- A coil spring pushes a hinged plate so that its drive pinion stays in mesh with a rack. This part passes an adjusting screw's push to the spring and limits how far the plate can back off.
- Spring: 22 mm outside, 14 mm inside, 105 mm long when free and 86 mm as fitted, where it pushes with 530 N.
- Datum: the flat floor of the spring's seat in the plate, on the spring's axis.
- An M10 set screw comes along that axis from a wall 115 mm from the datum.
- The pinion sits 70 mm from the plate's hinge, the spring 195 mm. The teeth engage 4 mm deep and must keep at least 1.5 mm.
- In a jam the teeth push back with 850 N at the spring.
- Some dust; no regular service.
- 80 a year.

Two jobs meet on one axis, so one turned piece does both: a rim for the spring and a long stem inside it.

The rim is 22 mm across, like the spring, and 4 mm thick. The screw bears on its plain back. The stem is 13.5 mm thick, a loose fit in the 14 mm coil. It also keeps the spring straight, which matters at a free length of 105 mm on a mean diameter of 18 mm.

The stem's length sets the stop. At 80.5 mm it ends 5.5 mm short of the seat's floor. The pinion can then back off 5.5 × 70 / 195 = 2.0 mm, which leaves 2 mm of tooth in mesh.

In a jam, 850 N on the stem's 143 mm² is 6 MPa, so free-cutting steel is ample. It is turned from bar and parted off in one chucking.

The model, in CadQuery:

```python
"""Long spring cup. The origin is on the spring's axis, on the rim's face that the spring pushes on, 86 mm from the seat's floor as fitted; z points to the set screw."""

import cadquery as cq

coil, wire, fitted, stem_gap = 22, 4, 86, 5.5
CUP_T = 4

# its stem stops the swing plate before the teeth can ride out of mesh
r, rim, tip = coil / 2 - wire - 0.25, coil / 2, stem_gap - fitted
cup = (
    cq.Workplane("XZ")
    .polyline([(0, tip), (r - 0.5, tip), (r, tip + 0.5), (r, 0), (rim, 0), (rim, CUP_T - 0.5), (rim - 0.5, CUP_T), (0, CUP_T)])
    .close()
    .revolve(360, (0, 0), (0, 1))
)

result = cup
```
